- The turning ring of a hollow rotary table carries the customer's load and is also the outer race of its bearing.
- Heights from the machine's mounting face:
  - 5 mm rollers, crossed at 45°, on an 82 mm circle at 22. The fixed inner ring is 81 across, its collar 70 up to 37.5.
  - Outer seal lip on a 114 mm track, 18 to 25. Inner seal 70 x 85 x 7, seated at 30.
  - Gear wheel below, 94 bore, top face at 15.5; eight M3 on a 102 circle and two 3 mm pins.
  - Pinion 14.6 across, 64 from the axis, top at 16.
  - Fixed pedestal, 88 across, up to 13.5.
- Load: six M5 and two 5 mm dowels on a 104 circle, face no higher than 45. A flag needs two M2.5 in the rim, 16 apart, at height 32.5.
- 2,000 N thrust, 50 N m tilting, 76 N m peak torque, 200 rpm.
- 500 a year.

Since the rollers run directly in this ring, it is bearing steel: turned and drilled in 100Cr6, hardened at the raceway and on the outer seal's track, then ground. A separate race would need another wall between the rollers and the bolt circle.

The raceway is a 90° V around the 82 mm circle. A groove 1 mm wide and 0.9 mm deep at its root gives the grinding wheel room to run out. The bore beside it is 83 mm, 1 mm clear of the fixed ring.

The rim is a plain 114 mm cylinder for the seal lip. From 18 to 25 it needs at least 45 HRC and a ground finish without spiral marks, or the lip wears a groove and leaks. The M5 threads on the 104 circle leave 2.5 mm of wall to it. The top face is at 39.5, 2 mm above the fixed collar.

Below, a spigot of 94.03 mm, 5 mm long, centres the wheel with a shrink fit. The pinion's tips reach 0.3 mm under the rim and 0.5 mm above its lower face, so that corner has a 1.2 mm chamfer.

The part in build123d (millimetres):

```python
"""Table."""

import math
from build123d import *

BREAK = 0.3  # broken edges and the mouths of holes
LEAD = 0.5  # lead-in of seats and spigots
EDGE = 0.8  # chamfer of the outer edges
PRESS = 0.03  # on the spigot's diameter, for the wheel's shrink fit
POINT = 140  # drills' point angle
PITCH = {2.5: 0.45, 3: 0.5, 4: 0.7, 5: 0.8, 8: 1.25}
PIN_D = 3
WHEEL_PIN_L = 12
PIN_SPARE = 0.3
MAIN_SEAL = (114, 126, 7)
INNER_SEAL = (70, 85, 7)
TABLE_D = MAIN_SEAL[0]
TABLE_TOP = 39.5
TABLE_PCD, TABLE_HOLES, TABLE_FIRST, TABLE_TAP, TABLE_DOWEL, TABLE_DOWEL_DEEP = 104, 6, 30, 8, 5, 6
FLAG_Y, FLAG_Z, FLAG_TAP = 8, TABLE_TOP - 7, 4  # M2.5 in the rim, for the home flag
INNER_SEAL_SEAT = 30
RACE_D, RACE_Z, RACE_GAP = 82, 22, 1
RACE_PLAY = 0.02  # rollers picked by size take this up and preload the bearing
ROLLER_D = 5
VEE = (ROLLER_D + RACE_PLAY) / math.sqrt(2)  # from the rollers' circle to the corner of a raceway
RELIEF_WIDE, RELIEF_DEEP = 1, 0.4  # at the root of each raceway, for the grinding wheel
TABLE_BORE = RACE_D + RACE_GAP
SPIGOT_BORE, SPIGOT_FOOT, TABLE_RELIEF = 90, 10.5, 14.5  # under the table
FOOT_CHAMFER = 1.2  # keeps the table's rim off the pinion's tips
WHEEL_TOP = 15.5
WHEEL_BORE = 94
WHEEL_PCD = 102
WHEEL_SCREWS = 8
WHEEL_FIRST = 22.5
WHEEL_TAP = 5


def on_circle(diameter, count, first=0.0):
    turns = [math.radians(first + 360 * k / count) for k in range(count)]
    return [(diameter / 2 * math.cos(t), diameter / 2 * math.sin(t)) for t in turns]


TABLE_SPOTS, TABLE_DOWEL_SPOTS = on_circle(TABLE_PCD, TABLE_HOLES, TABLE_FIRST), on_circle(TABLE_PCD, 2)
WHEEL_SPOTS, WHEEL_PIN_SPOTS = on_circle(WHEEL_PCD, WHEEL_SCREWS, WHEEL_FIRST), on_circle(WHEEL_PCD, 2, 90)
FLAG_X = math.sqrt((TABLE_D / 2) ** 2 - FLAG_Y**2)


def half_section(corners):
    """Half of a round piece, from corners (diameter, height) or (diameter, height, chamfer)."""
    with BuildSketch(Plane.XZ) as section:
        with BuildLine():
            Polyline(*[(d / 2, z) for d, z in chamfered(corners)], close=True)
        make_face()
    return section.sketch


def chamfered(corners):
    points = []
    for k, (d, z, *cut) in enumerate(corners):
        for near in (corners[k - 1], corners[(k + 1) % len(corners)]) if cut else ():
            share = cut[0] / math.hypot((near[0] - d) / 2, near[1] - z)
            points.append((d + (near[0] - d) * share, z + (near[1] - z) * share))
        points += [] if cut else [(d, z)]
    return points


def hole(*steps, blind=False, lead=BREAK, up=False):
    """A stepped hole, steps (diameter, depth) from a face at z = 0; it runs down, or up from an underside."""
    corners, above = [(0, 0), (steps[0][0] + 2 * lead, 0)], lead
    for d, depth in steps:
        corners += [(d, above), (d, depth)]
        above = depth
    corners.append((0, above + blind * d / 2 / math.tan(math.radians(POINT / 2))))
    with BuildPart() as cut:
        revolve(half_section([(d, z if up else -z) for d, z in dict.fromkeys(corners)]), Axis.Z)
    return cut.part


def core(size):
    return round((size - PITCH[size]) * 20) / 20


def drill_depth(size, deep):
    return deep + 2 * PITCH[size]


def tapped(size, deep, up=False):
    return hole((size, deep), (core(size), drill_depth(size, deep)), blind=True, lead=0.2, up=up)


def reamed(d, deep, up=False):
    return hole((d, deep + 0.3), (d - 0.2, deep + 0.9), blind=True, up=up)


def pin_hole(deep, up=False):
    return hole((PIN_D, deep + PIN_SPARE), blind=True, up=up)


def at(z, spots):
    return [(x, y, z) for x, y in spots]


def raceway(side):
    """The corners of a V raceway, upward: side 1 in the outer ring, -1 in the inner."""
    land, flank, root = (RACE_D + side * 2 * r for r in (RACE_GAP / 2, VEE - RELIEF_WIDE / 2, VEE + RELIEF_DEEP))
    half = [(land, VEE - RACE_GAP / 2), (flank, RELIEF_WIDE / 2), (root, RELIEF_WIDE / 2)]
    return [(d, RACE_Z - h) for d, h in half] + [(d, RACE_Z + h) for d, h in half[::-1]]


spigot = WHEEL_BORE + PRESS
with BuildPart() as table:
    revolve(half_section([(SPIGOT_BORE, SPIGOT_FOOT, BREAK), (spigot, SPIGOT_FOOT, LEAD), (spigot, WHEEL_TOP), (TABLE_D, WHEEL_TOP, FOOT_CHAMFER),
                          (TABLE_D, TABLE_TOP, EDGE), (INNER_SEAL[1], TABLE_TOP, LEAD), (INNER_SEAL[1], INNER_SEAL_SEAT), (TABLE_BORE, INNER_SEAL_SEAT),
                          *raceway(1)[::-1], (TABLE_BORE, TABLE_RELIEF, LEAD), (SPIGOT_BORE, TABLE_RELIEF)]), Axis.Z)
    with Locations(*at(TABLE_TOP, TABLE_SPOTS)):
        add(tapped(5, TABLE_TAP), mode=Mode.SUBTRACT)
    with Locations(*at(TABLE_TOP, TABLE_DOWEL_SPOTS)):
        add(reamed(TABLE_DOWEL, TABLE_DOWEL_DEEP), mode=Mode.SUBTRACT)
    with Locations(*at(WHEEL_TOP, WHEEL_SPOTS)):
        add(tapped(3, WHEEL_TAP, up=True), mode=Mode.SUBTRACT)
    with Locations(*at(WHEEL_TOP, WHEEL_PIN_SPOTS)):
        add(pin_hole(WHEEL_PIN_L / 2, up=True), mode=Mode.SUBTRACT)
    with Locations(*[Location((TABLE_D / 2, y, FLAG_Z), (0, 90, 0)) for y in (FLAG_Y, -FLAG_Y)]):
        add(tapped(2.5, FLAG_TAP + TABLE_D / 2 - FLAG_X), mode=Mode.SUBTRACT)

result = table.part
```
